- Function: a free-turning wheel that reverses or bends a toothed rubber track on a stair-climbing trolley and guides it sideways. One design serves every position.
- Belt: 66 mm wide; central tooth row 54 mm wide and 3.4 mm high. The tooth tips run 36.5 mm from the axle's centre.
- Axle: fixed, 25 mm diameter, with two 6005 bearings (47 mm outside, 12 mm wide). Their outer faces lie 27 mm either side of the wheel's middle, each held by a circlip reaching to 28.3 mm.
- Adjusting screws beside the wheel leave 61.8 mm of clear width.
- Load: two parallel belt runs at 2.7 kN each, 5.4 kN on the wheel; double that briefly. About 19 rpm.
- Mud and water reach it.
- Needed: 2,400 a year.

Everything here is round, so I turn it from thick 6061-T6 tube, which keeps four wheels per machine light. Anodising protects it, with the bearing seats masked. The wheel itself has nothing to keep mud and water out of its bearings, and a plain 6005 is open. So I fit the sealed 6005-2RS in both seats: it has the same 25 x 47 x 12 mm size, and a rubber seal on each side, whose rub matters little at 19 rpm.

The race has a 36.5 mm radius and is 55 mm wide, giving the tooth row 0.5 mm a side. Flanges 3 mm high catch the teeth but stay 0.4 mm below the belt's body. The overall width of 60 mm leaves 0.9 mm to each adjusting screw.

Each end has a 46.98 mm seat, 15 mm deep. The bearing takes 12 mm and the other 3 mm shelters the circlip inside the wheel, where the adjusting screws can't touch it. The 40 mm bore between the seats leaves a 3.5 mm shoulder for each outer ring. About 13 mm of metal remains between seat and race, so the wheel is stiff under the belt's 5.4 kN.

The model, in CadQuery:

```python
"""Idler. Its two flanges guide the row of teeth."""

import cadquery as cq

CHAMFER = 0.5
TOOTH_W = 54
RACE_W, RACE_H = TOOTH_W + 1, 3  # the row of teeth runs between the two flanges
IDLER_R = 36.5
IDLER_W = 60
IDLER_BORE = 40
BEARING_D = 47  # bearing 6005-2RS, sealed against mud and water
BEARING_W = 12
BEARING_TIGHT = 0.02
BEARING_SUNK = 3
SEAT_D = BEARING_D - BEARING_TIGHT


def wheel(rim, *tread):
    """A wheel with a seat for a bearing on each side."""
    side = IDLER_W / 2
    seat = (SEAT_D, SEAT_D + 2 * CHAMFER, 90, BEARING_W + BEARING_SUNK)
    return (
        cq.Workplane("XZ")
        .polyline([(0, -side), (rim - CHAMFER, -side), (rim, CHAMFER - side), *tread, (rim, side - CHAMFER), (rim - CHAMFER, side), (0, side)])
        .close()
        .revolve(360, (0, 0), (0, 1))
        .faces(">Z").workplane().hole(IDLER_BORE)
        .faces(">Z").workplane().cskHole(*seat)
        .faces("<Z").workplane().cskHole(*seat)
    )


rim, race = IDLER_R + RACE_H, RACE_W / 2
result = wheel(rim, (rim, -race), (IDLER_R, -race), (IDLER_R, race), (rim, race))
```
